Each planet of a small gearhead turns on a pin that stands out of the carrier on one side only.

- Datum: the carrier's face. The carrier is 5 mm thick, with a reamed 4 mm hole; nothing may stand out behind it, where a bearing runs.
- In front of the face: a washer 0.5 mm thick with a 5.05 mm bore, then the planet's bronze bush from 0.7 to 8.7 mm. The bush bore is 4.983 mm once pressed in.
- A fixed thrust plate lies 8.9 mm from the face and must not be touched.
- Load: 81 N across the pin, 4.7 mm from the face, when the output jams; 33 N in normal running.
- The planet turns at 1,600 rpm on it, in grease, both ways.
- Quantity: 15,000 a year.

A bronze bush wants a hard, smooth journal, so the pin is 100Cr6: turned, hardened, then ground on journal and shank.

The journal is 4.95 mm across, which leaves 0.033 mm to run in. It is 8.3 mm long and stops 0.6 mm short of the thrust plate. The shank is 4.025 mm, a 0.025 mm press in the carrier. The shoulder between the two ends the press on the carrier's face, so every pin stands out by the same amount. At 4.7 mm the shank stays 0.3 mm below the carrier's far side.

A groove 3.7 mm across lets the grinding wheel run out at the shoulder, and it is the weakest section. Even if the shank is gripped only beyond the groove, the jam gives 81 x 5.8 / 4.97 = 95 MPa, which is little for hardened steel.

CAD program (build123d, mm):

```python
"""Planet pin. Journal from z = 0, then a shank that is pressed into the carrier up to the shoulder."""

import math
from build123d import *

LEAD = 0.4  # lead-in chamfer of the shank
BUSH_BORE, PIN_PLAY = 5, 0.05  # pressing the bush in closes its bore by 0.017, which leaves 0.033 to run in
PIN_HOLE, PIN_PRESS, PIN_L, PIN_SHANK_L = 4, 0.025, 13, 4.7
GROOVE_W, RELIEF_DEPTH = 1.1, 0.15


def half_section(points):
    """A closed (radius, z) outline, to be revolved about z."""
    with BuildSketch(Plane.XZ) as section:
        with BuildLine():
            Polyline(*points, close=True)
        make_face()
    return section.sketch


def shaft_contour(steps):
    """(radius, z) along a shaft of (diameter, end, chamfer) steps that run up from z = 0; each step's free edge is chamfered."""
    points, start = [], 0
    for d, end, edge in steps:
        points += [(d / 2, start), (d / 2, end - edge), (d / 2 - edge, end)]
        start = end
    return points


def reliefs(steps, *ground):
    """(diameter, start) of the groove that lets the wheel run out at the shoulder of each ground step."""
    return [(round(steps[k][0] - 2 * RELIEF_DEPTH, 1), steps[k - 1][1]) for k in ground]


def groove_section(d, start):
    return half_section([(d / 2, start), (d / 2 + 1, start), (d / 2 + 1, start + GROOVE_W), (d / 2, start + GROOVE_W)])


def round_edges(part, d, z):
    return [e for e in part.edges().filter_by(GeomType.CIRCLE) if abs(e.radius - d / 2) < 0.002 and abs(e.arc_center.Z - z) < 0.002 and math.hypot(e.arc_center.X, e.arc_center.Y) < 0.002]


PIN_STEPS = [(BUSH_BORE - PIN_PLAY, PIN_L - PIN_SHANK_L, 0.1), (PIN_HOLE + PIN_PRESS, PIN_L, LEAD)]

with BuildPart() as pin:
    revolve(half_section([(0, 0), *shaft_contour(PIN_STEPS), (0, PIN_L)]), Axis.Z)
    chamfer(round_edges(pin, PIN_STEPS[0][0], 0), 0.3)
    revolve(groove_section(*reliefs(PIN_STEPS, 1)[0]), Axis.Z, mode=Mode.SUBTRACT)

result = pin.part
```
